- Covers the top of an indoor kiosk's canopy and keeps dust off the lamps and leads below. Two pieces cover the whole.
- Lies on 40 mm wide cross rails, centred 61.5, 500, 1,000, 1,477 and 1,938.5 mm from the kiosk's front, and on side rails 920 mm either side of the middle. All tops are level.
- The canopy's edge channels are level with the rails and reach 41.5 mm inward from a 2,000 mm square outline with 70 mm corners. The cover must lap onto them but stay out of sight from below.
- Nobody stands on it, and nothing is stored there.
- The kiosk has a weight limit, so every kilogram at the top counts.
- 200 pieces a year.

With only dust to carry, weight decides. Each half is 0.8 mm DC01, 1,960 by 980 mm, and weighs 1.96 × 0.98 × 0.8 × 7.85 = 12 kg.

The halves meet over the middle rail, where both edges can be welded to its 40 mm width. One shape serves front and rear, turned half round.

The longest clear span between rails is 460 mm. Under its own weight the sheet sags there by 4 mm if taken as simply supported, and less in fact because it runs on over the rails. Nobody sees that from the floor.

The edge is set in 20 mm from the outline, which leaves a lap of 21.5 mm on the edge channels. The outer corners have a 50 mm radius, concentric with the canopy's. The piece is only cut by laser, with no bends or holes, and is coated with the shell.

The model, in CadQuery:

```python
"""Roof."""

import cadquery as cq

WIDTH = 2000  # the plan is square
CORNER = 70
ROOF_T = 0.8  # a dust cover on rails 500 apart
HALF = WIDTH / 2
ROOF_IN = 20

result = (
    cq.Workplane("XY", origin=(0, ROOF_IN, 0))
    .box(WIDTH - 2 * ROOF_IN, HALF - ROOF_IN, ROOF_T, centered=(True, False, False))
    .edges("|Z")
    .edges("<Y")
    .fillet(CORNER - ROOF_IN)
)
```
